A brass spindle, turned in a nut, sets our pipette's volume. Design the nut: it slides with the spindle but never turns.

Datum is the handle's stop face, with a 9 mm hole; a spring holds the nut up against it. From there it slides down 19.4 mm in a bore 18.46 mm across at the stop, widening downward by 0.6° a side. Two round grooves of 1.7 mm radius run along the bore, centred 9.8 mm from the axis and 49° to either side of the rear.

The spindle has an M5 x 0.8 thread between two shoulders 22.8 mm apart. The lower one is a hexagon 6 mm across flats. The nut must stop the dial after exactly 16 turns. Turning takes up to 50 N mm, and users will force the stops. It works dry, at room temperature. We need 50,000 a year.

The stops fix the height: 22.8 - 16 x 0.8 = 10 mm. That also gives the thread at least ten full turns against a forced dial.

It is injection moulded in acetal, which slides dry, with the thread on an unscrewing core.

The body is 18.2 mm across at the top, which leaves 0.15 mm a side in the bore. Two round lugs of 1.55 mm radius run in the grooves with the same play. At 50 N mm each carries only 50 / (2 x 9.8) = 2.6 N.

A solid nut of this width would sink and pull the thread out of true. It is therefore hollowed from below, leaving a 2 mm top, a 1.5 mm outer wall and a hub round the thread. The hub is 8.4 mm across at its lower end, so the hexagon's corners, 6.9 mm across, land fully on it. The top stays flat for both upper stops.

CAD program (build123d, mm):

```python
"""Volume nut. Z = 0 is its lower end; its top, at Z = 10, meets the handle's stop face. +X is the rear."""

from math import cos, radians, sin, tan
from build123d import *

DRAFT = 0.6  # degrees
SLOPE = tan(radians(DRAFT))
PLAY = 0.15  # a side, between mouldings
THREAD_D = 5
BORE_R = 10.9
STEP = 0.7
SHELF_Z = 92.5  # the stop face, above the handle's lower end
GUIDE_AT, GUIDE_ANGLE, GUIDE_R = 9.8, 49, 1.7  # grooves for the volume nut
NUT_H = 2 * THREAD_D


def bore_r(z):
    """The radius of the handle's bore, z above the handle's lower end; where the nut runs, it is smaller by STEP."""
    return BORE_R - z * SLOPE


def half_section(*points):
    """A profile to be revolved, of corners (radius, height) or (radius, height, fillet)."""
    with BuildSketch(Plane.XZ) as profile:
        Polygon(*[point[:2] for point in points], align=None)
        for r, z, radius in (point for point in points if len(point) == 3):
            fillet(profile.vertices().sort_by_distance((r, z, 0))[0], radius)
    return profile.sketch


def guide_places():
    return [(GUIDE_AT * cos(radians(GUIDE_ANGLE)), side * GUIDE_AT * sin(radians(GUIDE_ANGLE))) for side in (1, -1)]


r = bore_r(SHELF_Z) - STEP - PLAY
with BuildPart() as nut:
    with Locations((0, 0, NUT_H / 2)):
        Cone(r - NUT_H * SLOPE, r, NUT_H)
    with Locations(*[(x, y, NUT_H / 2) for x, y in guide_places()]):
        Cone(GUIDE_R - PLAY - NUT_H * SLOPE, GUIDE_R - PLAY, NUT_H)
    revolve(half_section((4.2, 0), (r - 1.5, 0), (r - 1.65, NUT_H - 2, 0.6), (4.35, NUT_H - 2, 0.6)), Axis.Z, mode=Mode.SUBTRACT)
    Cylinder(THREAD_D / 2, 2 * NUT_H, mode=Mode.SUBTRACT)

result = nut.part
```
